One of these holds each free wheel of the robot, and the robot has 120, all built in one year.

Datum: the flat seat under the bracket, 15 mm wide and 29 mm long, the long way being the rolling direction. The seat has 2.7 mm holes 9.3 mm fore and aft of the middle. The fasteners' heads are 4.5 mm across and 0.8 mm high.

The wheel is 12 mm across and 11 mm wide, with 4 mm bosses that make it 11.7 mm long at the axle. The axle stands 7.8 mm above the seat. It is 2.5 mm thick and steps down to 1.8 mm for its far end.

Expect 50 N down and 30 N sideways at the rim. The wheel may lean 15° on the floor, and the bracket must not touch. The wheel must spin freely at all times.

A wheel held on both sides suggests a small channel. For 120 pieces I laser-cut it from 1.21 mm 5052-H32, which bends without cracking, and fold both ears over a mandrel, since the channel is too narrow for a normal punch.

It is 14.4 mm wide outside and 11.98 mm inside, so the bosses have 0.28 mm of side play and the rim stays off the bends. One ear has a 2.7 mm hole and the other a 2.0 mm hole. The axle's step bears on the second ear, so closing the axle's end cannot squeeze the wheel.

The base is 26 mm long, to take fastener heads that clear the wheel by 3 mm. The ears narrow to a 4 mm radius round the axle and end 2 mm below the wheel's rim; at 15° of lean they still clear the floor by 1.4 mm. A 30 N side load bends an ear at its foot with 30 × 6.6 / (26 × 1.21² / 6) = 31 MPa.

The part in build123d (millimetres):

```python
"""Wheel bracket."""

import math
from build123d import *

SHEET = 1.21
BEND_R = 1.25
BAND_FLAT = 70.7
BRACKET_L, BRACKET_W, EAR_R, EAR_FOOT, RIVET_AT = 26, 14.4, 4, 3.5, 9.3
WHEEL_AT = 78.5
AXLE_D = 2.5
AXLE_END_D = 1.8
CUT_PLAY = 0.2  # of a rivet in a laser-cut or printed hole
RIVET_D = 2.5


def polar(r, angle):
    return r * math.cos(math.radians(angle)), r * math.sin(math.radians(angle))


def folded(plane, inner, outer):
    """The section of bent sheet between two chains of corners; the sheet bends round the first where a corner says True."""
    with BuildSketch(plane) as sheet:
        with BuildLine():
            Polyline(*[p[:2] for p in inner], *outer[::-1], close=True)
        make_face()
        for (*a, tight), b in zip(inner[1:-1], outer[1:-1]):
            for spot, small in ((a, tight), (b, not tight)):
                fillet(sheet.vertices().sort_by_distance((*spot, 0))[0], BEND_R + (0 if small else SHEET))
    return sheet.sketch


AXLE_UP = WHEEL_AT - BAND_FLAT
AXLE_HOLES = {1: AXLE_D + CUT_PLAY, -1: AXLE_END_D + CUT_PLAY}


def ear_outline():
    """A bracket's ear, as (along the body, up)."""
    lean = Vector(BRACKET_L / 2, EAR_FOOT - AXLE_UP)
    touch = Vector(0, AXLE_UP) + Vector(*polar(EAR_R, math.degrees(math.atan2(lean.Y, lean.X) + math.acos(EAR_R / lean.length))))
    return [(BRACKET_L / 2, 0), (BRACKET_L / 2, EAR_FOOT), (touch.X, touch.Y), (0, AXLE_UP + EAR_R)]


w, top = BRACKET_W / 2, AXLE_UP + EAR_R + 1
channel = folded(Plane.XZ, [(SHEET - w, top, True), (SHEET - w, SHEET, True), (w - SHEET, SHEET, True), (w - SHEET, top, True)], [(-w, top), (-w, 0), (w, 0), (w, top)])
right = ear_outline()
left = [(-y, z) for y, z in right]
with BuildPart() as bracket:
    extrude(channel, BRACKET_L / 2, both=True)
    with BuildSketch(Plane.YZ):
        with BuildLine():
            Polyline(*left[2::-1], *right[:3])
            ThreePointArc(right[2], right[3], left[2])
        make_face()
    extrude(amount=BRACKET_W, both=True, mode=Mode.INTERSECT)
    for side, d in AXLE_HOLES.items():
        with Locations(Plane((side * w, 0, AXLE_UP), z_dir=(side, 0, 0))):
            Hole(d / 2, 2 * SHEET)
    with Locations((0, RIVET_AT, SHEET), (0, -RIVET_AT, SHEET)):
        Hole((RIVET_D + CUT_PLAY) / 2, 2 * SHEET)

result = bracket.part
```
